Two water flow meters sit in a recessed box behind the service panel of a wafer-coating machine. This part frames them on the outside of the panel and holds the box to it.

- Panel: 1.5 mm sheet with two openings, each 104 mm wide and 140 mm high, one above the other at 160 mm pitch. The datum is the midpoint between them.
- The box's 1.5 mm lips lie against the panel's back. Lips and panel share 3.4 mm holes at x ±40, y ±161 mm.
- Screws can only be driven from behind, and none may stand out of the front.
- Operators read the meters and turn their needle valves in the openings, which must stay clear.
- Load: two meters of 0.15 kg each, with their hoses.
- Free panel area: x ±100, y ±200 mm.
- Water may drip on it.
- 30 a year.

Since the screws come from behind and may not show, the frame has to be their nut. I cut it by laser from 3 mm stainless 304 and tap four M3 holes. That gives six turns of thread, and an M3 x 6 screw that passes two 1.5 mm sheets ends flush with the front. In 1.5 mm sheet only three turns would hold. The load is small: 0.3 kg of meters is 3 N.

Both windows repeat the panel's 104 x 140 mm, so the frame takes nothing from the hand's way to the valves. The outline of 130 x 336 mm leaves 13 mm beside the windows and 18 mm above and below them, where the screws sit 7 mm from the edge.

The cut edges are brushed round because hands pass them. Stainless steel stands the drips without paint, which would clog the threads.

The model, in CadQuery:

```python
"""Meter bezel."""

import cadquery as cq

METER_BEZEL = (130, 336)
METER_WINDOW = (104, 140)
METER_PITCH = 160
METER_BEZEL_T = 3
METER_SCREWS = (80, 322)

bezel = cq.Workplane("XY").rect(*METER_BEZEL).extrude(METER_BEZEL_T).edges("|Z").fillet(2)

windows = (
    cq.Workplane("XY")
    .pushPoints([(0, -METER_PITCH / 2), (0, METER_PITCH / 2)])
    .rect(*METER_WINDOW)
    .extrude(METER_BEZEL_T)
    .edges("|Z")
    .fillet(2)
)

result = (
    bezel.cut(windows)
    .faces(">Z")
    .workplane(origin=(0, 0, METER_BEZEL_T))
    .rect(*METER_SCREWS, forConstruction=True)
    .vertices()
    .hole(3)
)
```
